We need a cap that closes the back of a spotlight and also clamps the lamp to its bracket. Take the bracket's flat rear face as zero and measure backward.

Out of that face comes the lamp's body: a neck 21.95 mm across that ends at 5, then an M18 x 1 male thread that ends at 13.5. An O-ring of 1.5 mm cord sits round the neck at 2.5, in a groove 2 mm wide and 1.15 mm deep. The bore inside the thread is 13 mm and carries a 4 mm lead, which must leave through an M12 x 1.5 cable gland with 8 mm of thread, 17 mm across its flats.

The cap has to press on the bracket, not on the neck, and be tightened with a spanner. A tyre and the head's housing leave 28 mm of radius. It lives in spray and takes 3 g knocks. Quantity: 100 a year.

One turned 6061 piece does the clamping, the sealing and the lead's exit.

The mouth is 22 mm across and 5.5 mm deep. The neck ends at 5 mm, so the rim always meets the bracket first. The O-ring's groove floor is 19.65 mm across, which leaves 1.175 mm for a 1.5 mm cord, a squeeze of about a fifth. A 0.5 mm chamfer leads the ring in.

The M18 thread runs on to 15 mm, past the male thread's end at 13.5 mm, so it cannot bottom before the cap clamps. Behind it the thread's core bore, 17 mm across, runs on to 17 mm; then come 8 mm of end wall for the gland's full thread. That makes the cap 25 mm long.

The outside is 26 mm round, 2 mm of wall over the O-ring. The last 18 mm are milled to a hexagon of 24 mm, whose corners stay rounded by the bar's own diameter. The spanner then pulls on the thick part, not on the thin mouth.

CAD program (CadQuery, mm):

```python
"""Lamp tail cap. Z runs backward from the face that bears on the bracket."""

import math

import cadquery as cq

LEAD = 0.5
NECK_D = 22
TAIL_THREAD = 18
LAMP_PITCH = 1
TAIL_D, TAIL_L, TAIL_FLATS, TAIL_FLATS_L = 26, 25, 24, 18


def turned(profile):
    """The solid that a half section of (radius, z) corners sweeps about Z."""
    return cq.Workplane("XZ").polyline(profile).close().revolve(360, (0, 0, 0), (0, 1, 0))


TAIL_MOUTH, TAIL_THREAD_L, TAIL_HOLLOW = 5.5, 15, 17
TAIL_PROFILE = [(NECK_D / 2 + LEAD, 0), (TAIL_D / 2 - LEAD, 0), (TAIL_D / 2, LEAD), (TAIL_D / 2, TAIL_L - 1), (TAIL_D / 2 - 1, TAIL_L), (6, TAIL_L), (6, TAIL_HOLLOW),
                ((TAIL_THREAD - LAMP_PITCH) / 2, TAIL_HOLLOW), ((TAIL_THREAD - LAMP_PITCH) / 2, TAIL_THREAD_L), (TAIL_THREAD / 2, TAIL_THREAD_L), (TAIL_THREAD / 2, TAIL_MOUTH),
                (NECK_D / 2, TAIL_MOUTH), (NECK_D / 2, LEAD)]

flats = (
    cq.Workplane("XY")
    .workplane(offset=TAIL_L)
    .circle(TAIL_D)
    .polygon(6, TAIL_FLATS / math.cos(math.pi / 6))
    .extrude(-TAIL_FLATS_L)
)

result = turned(TAIL_PROFILE).cut(flats)
```
